- The return path on top of a drone controller's power board, from three current shunts to the battery's minus lead.
- 20,000 a year; 50 A at full throttle, 80 A peak. The board's own foil is 105 micrometres.
- Datum: board top; x along the board, y from the middle line.
- Minus lead: bare 2.4 mm core lying along x, from x = 30, at y = -5.8, soldered on top of this part.
- Shunt vias surface near x = -10, on both sides of the middle line.
- Neighbours: pin header ending at x = -12.25; gate headers 4 × 6 mm at x = -1.2, y = 0 and ±12; phase bars from x = 3.3 to 26.8, y = 0 and ±12, 6 mm wide at the near end and with 5.6 mm eyes at x = 24; a second board 3.5 mm above.

Foil 3.6 mm wide would have a tenth of the section that I want here. A 1 mm copper bar of that width and 48 mm length is 0.23 milliohm, so 50 A makes 0.6 W in it; foil alone would make over 5 W.

The main strip runs straight at y = -6, in line with the lead: it passes the gate headers with 1.2 mm to spare and the phase eyes with 1.4 mm. At the far end a cross yoke covers the shunt vias, 0.35 mm from the pin header, and a stub at y = 6 runs back 2.7 mm past it. The other end is wide enough to leave solder on both sides of the lead's core.

One blanking stroke from strip gives the outline. Tumbling takes the burr off, and tin lets the bar solder flat all along.

The part in build123d (millimetres):

```python
"""Minus bus bar. On top of the board: the minus lead lies on its end, and its yoke lies over the vias of the three shunts."""

from build123d import *

SUPPLY_X = 33
SUPPLY_L = 6.4
BAR_Y, BAR_W, BAR_T, BAR_CORNER, BAR_END_X = 6, 3.6, 1, 0.5, SUPPLY_X + SUPPLY_L / 2
YOKE_X = -11.9
STUB_L = 6.3
MINUS_STRIPS = [(YOKE_X, BAR_END_X, -BAR_Y, BAR_W), (YOKE_X, YOKE_X + BAR_W, 0, 2 * BAR_Y + BAR_W), (YOKE_X, YOKE_X + STUB_L, BAR_Y, BAR_W)]


def bar_plan(strips):
    """Outline of a bus bar."""
    with BuildSketch() as plan:
        for start, end, y, width in strips:
            with Locations((start, y)):
                Rectangle(end - start, width, align=(Align.MIN, Align.CENTER))
        fillet(plan.vertices(), BAR_CORNER)
    return plan.sketch


with BuildPart() as part:
    extrude(bar_plan(MINUS_STRIPS), amount=BAR_T, dir=(0, 0, 1))

result = part.part
```
